When a user presses the lever of a water tap, this part lifts a rubber cup off the seat. A spring pushes it back.

Heights are from the seat.

- Cup: a hollow 6.4 mm across from 2 to 4 mm, a 4.2 mm neck up to 5.7 mm, and above that a space 9.6 mm wide. The cup must follow up and down.
- Spring: 9 mm outside, 7.2 mm inside, lower end at 7.2 mm, pushing down with about 13 N.
- Bonnet: a guide bore of 4.7 mm, slightly wider below, from 11.3 to 24.5 mm. Its lower end stops the lift at 4.1 mm.
- Lever: a 2 mm cross pin at 29 mm, fixed in the lever, which swings 30° down and 40° up. The lever's pocket is 4.8 mm wide, its roof 4.7 mm from the pin.
- A hand leaning on the lever with 50 N, 27 mm from its heel, pulls the pin up against the stop: 50 x 27 / 6.3 = 214 N.
- The cup keeps it dry.
- 3,000 a year.

This is a small sliding rod with a hard pull on its pin. Acetal slides well without grease and is strong enough, and injection moulding forms every shoulder at once.

The rod is 4.4 mm thick and runs in the 4.7 mm guide. The hole for the pin is 2.2 mm, so the pin turns freely in it. About 6 mm² of the rod remains beside the hole: 214 / 6 = 36 MPa, against a yield of about 65 MPa.

A collar 9 mm wide and 1.5 mm thick does three things. The spring stands on it, its underside presses the cup down, and it meets the guide's lower end after 4.1 mm. There it is sheared by 214 / (3.14 x 4.4 x 1.5) = 10 MPa.

The 6.6 mm button at the foot is held in the cup and pulls it up. Its lower edge is rounded to enter the rubber. The mould splits along the rod and opens in line with the pin's hole, so no slide is needed.

CAD program (FreeCAD, mm):

```python
"""Tap stem."""

import FreeCAD as App
import Part
from FreeCAD import Vector

BONNET_TOP = 18.5
SEAT_Z = -6
ROD_D = 4.4
COLLAR_Z = 1.2
PIN_D = 2
PIN_H = 4.5
SPRING_D = 9
BUTTON_D = 6.6


def rounded(solid, z, radius):
    """The solid with its edge at height z rounded."""
    edges = [e for e in solid.Edges if abs(e.CenterOfMass.z - z) < 1e-4]
    return solid.makeFillet(radius, edges)


r, pin = ROD_D / 2, BONNET_TOP + PIN_H

button = Part.makeCylinder(BUTTON_D / 2, 2, Vector(0, 0, SEAT_Z + 2))
button = rounded(button, SEAT_Z + 2, 0.5)

rod = Part.makeCylinder(r, pin + 3 - (SEAT_Z + 4), Vector(0, 0, SEAT_Z + 4))
rod = rounded(rod, pin + 3, 1)

collar = Part.makeCylinder(SPRING_D / 2, 1.5, Vector(0, 0, COLLAR_Z - 1.5))

stem = rod.multiFuse([button, collar]).removeSplitter()
stem = stem.cut(Part.makeCylinder(PIN_D / 2 + 0.1, 2 * ROD_D, Vector(-ROD_D, 0, pin), Vector(1, 0, 0)))

result = stem
Part.show(result)
```
